A toy tank carries four AAA cells side by side in a bay in its belly. This part closes the bay from below. Positions are from the bay's middle, x forward; heights are from the belly's underside.

- Bay: 44.2 mm long (x), 49.6 mm wide. Cells at 11 mm pitch along x; their lowest points are 2.05 mm up.
- Front: the bay's wall, x = 22.1 to 23.5, has two slots at y = ±12.5, 9.4 mm wide and open to 4.2 mm up. The hull floor beyond is 1.6 mm thick.
- Rear: an M2 brass insert at x = −26.6, y = 0, from 6.8 to 9.8 mm up.
- The hull has a recess for the door, 2 mm deep, that reaches 1.1 mm beyond the bay on every side. At the rear it narrows back past the insert to x = −30.5, with a pocket 7 mm across and 3.2 mm deep below the insert.
- The hull has a fingernail scoop 8 mm wide at the rear edge, y = −16.5.
- Flush with the belly; opened only with a tool; the fastener must stay with the door.
- Takes a 10 N push.
- 100,000 a year.

The door has to lie flush and open only with a tool. I mould it in ABS, 2 mm thick, which leaves 0.05 mm under the largest cell, so a push from outside is soon backed by the cells. Three ribs, 2.2 mm high, stand between the cells and stiffen the plate.

Two hooks, 9 mm wide, pass through the front slots and reach about 2.7 mm over the hull floor, so one screw at the rear is enough. It sits in a cup that sinks its head 0.2 mm below the face. The hole in the cup's floor is 1.7 mm: an M2 screw necked to 1.5 mm turns freely in it, but its thread can't drop back through. An 8 mm screw from this seat fills the insert's whole 3 mm.

A notch on the inside of the rear edge, at the scoop, gives a fingernail its hold.

The model, in CadQuery:

```python
"""Battery door. The bay's middle is at x = 5, the belly's underside at z = 5.5."""

import math
import cadquery as cq

WALL = 1.4  # the bay's front wall, and the floor of the screw's cup
SCREW_HEAD_H = 1.6
WELL_D = 4.3
BELLY_Z = 5.5
FLOOR_T = 1.6
CELLS = 4
CELL_PITCH = 11
BAY_X = 5
BAY_REAR = BAY_X - 22.1
BAY_FRONT = BAY_X + 22.1
BAY_HALF = 24.8
DOOR_T = 2
DOOR_LAP = 0.9
DOOR_SCREW_X = -21.6
DOOR_CUP_D = 6.6
DOOR_RIB_H = 2.2
DOOR_EAR = [(BAY_REAR - DOOR_LAP, 10.5), (DOOR_SCREW_X - 3.7, 1.8)]
HOOK_Y, HOOK_HALF, HOOK_REACH, HOOK_T = 12.5, 4.5, 3, 1.5
HOOK_X, HOOK_Z = BAY_FRONT + WALL, BELLY_Z + FLOOR_T + 0.1
HOOK_UNDERSIDE = [(HOOK_X - 0.3, BELLY_Z), (HOOK_X - 0.2, HOOK_Z), (HOOK_X + HOOK_REACH, HOOK_Z + 0.15)]
DOOR_TOP = BELLY_Z + DOOR_T
DOOR_CUP_TOP = BELLY_Z + 0.2 + SCREW_HEAD_H + WALL
KEEPER_D = 1.7
NAIL_Y = -16.5
NAIL_W = 8


def across(half):
    """The outline that is symmetric about its first axis."""
    return [*half, *[(a, -b) for a, b in reversed(half)]]


def grown(points, by):
    """The counterclockwise polygon with every side moved outward."""
    sides = [(cq.Vector(*b) - cq.Vector(*a)).normalized() for a, b in zip(points, [*points[1:], points[0]])]
    normals = [cq.Vector(s.y, -s.x) for s in sides]
    moves = [(m + n) * (by / (1 + m.dot(n))) for m, n in zip([normals[-1], *normals], normals)]
    return [(p[0] + m.x, p[1] + m.y) for p, m in zip(points, moves)]


def slope(length, draft):
    return abs(length) * math.tan(math.radians(draft))


def post(at, d, root, tip, draft):
    """A drafted boss or core pin, d across at its tip."""
    return cq.Solid.makeCone(d / 2 + slope(tip - root, draft), d / 2, tip - root, cq.Vector(*at, root))


def door_outline(more, r):
    half = BAY_HALF + DOOR_LAP
    points = grown(across([(BAY_FRONT + DOOR_LAP, half), (BAY_REAR - DOOR_LAP, half), *DOOR_EAR]), more)
    return cq.Sketch().polygon([*points, points[0]]).vertices().fillet(r)


edge = BAY_REAR - DOOR_LAP
door_more = slope(DOOR_T, 2)
door = (
    cq.Workplane("XY", origin=(0, 0, BELLY_Z))
    .placeSketch(
        door_outline(door_more - 0.05, 0.9 + door_more),
        door_outline(-0.05, 0.9).moved(cq.Location(cq.Vector(0, 0, DOOR_T))),
    )
    .loft(ruled=True)
)

door = door.union(post((DOOR_SCREW_X, 0), DOOR_CUP_D - 0.1, BELLY_Z, DOOR_CUP_TOP, draft=2))
door = door.cut(post((DOOR_SCREW_X, 0), WELL_D, BELLY_Z - 0.1, DOOR_CUP_TOP - WALL, draft=2))
keeper = (
    cq.Workplane("XY", origin=(DOOR_SCREW_X, 0, BELLY_Z))
    .circle(KEEPER_D / 2)
    .extrude(DOOR_CUP_TOP + 1 - BELLY_Z)
)
door = door.cut(keeper)

# ribs between the cells
rib_h = DOOR_RIB_H + 0.2
rib_more = slope(rib_h, 3)
ribs = (
    cq.Workplane("XY", origin=(BAY_X, 0, DOOR_TOP - 0.2))
    .rarray(CELL_PITCH, 1, CELLS - 1, 1)
    .rect(1 + 2 * rib_more, 2 * (BAY_HALF - 3 + rib_more))
    .extrude(rib_h, taper=3)
)
door = door.union(ribs)

# a nail gets under this edge
nail_more = slope(0.9, 3)
nail = (
    cq.Workplane("XY", origin=(edge - 0.2, NAIL_Y, DOOR_TOP - 0.8))
    .rect(1.6, NAIL_W - 2)
    .workplane(offset=0.9)
    .rect(1.6 + 2 * nail_more, NAIL_W - 2 + 2 * nail_more)
    .loft(ruled=True)
)
door = door.cut(nail)

# hooks that reach over the hull's floor
hook = (
    cq.Workplane("XZ", origin=(0, HOOK_Y, 0))
    .polyline([
        (HOOK_X - 3, BELLY_Z),
        *HOOK_UNDERSIDE,
        (HOOK_X + HOOK_REACH, HOOK_Z + HOOK_T - 0.3),
        (HOOK_X, HOOK_Z + HOOK_T),
        (HOOK_X - 2, HOOK_Z + HOOK_T),
        (HOOK_X - 3, DOOR_TOP),
    ])
    .close()
    .extrude(HOOK_HALF, both=True)
)
door = door.union(hook).union(hook.translate((0, -2 * HOOK_Y, 0)))

result = door
```
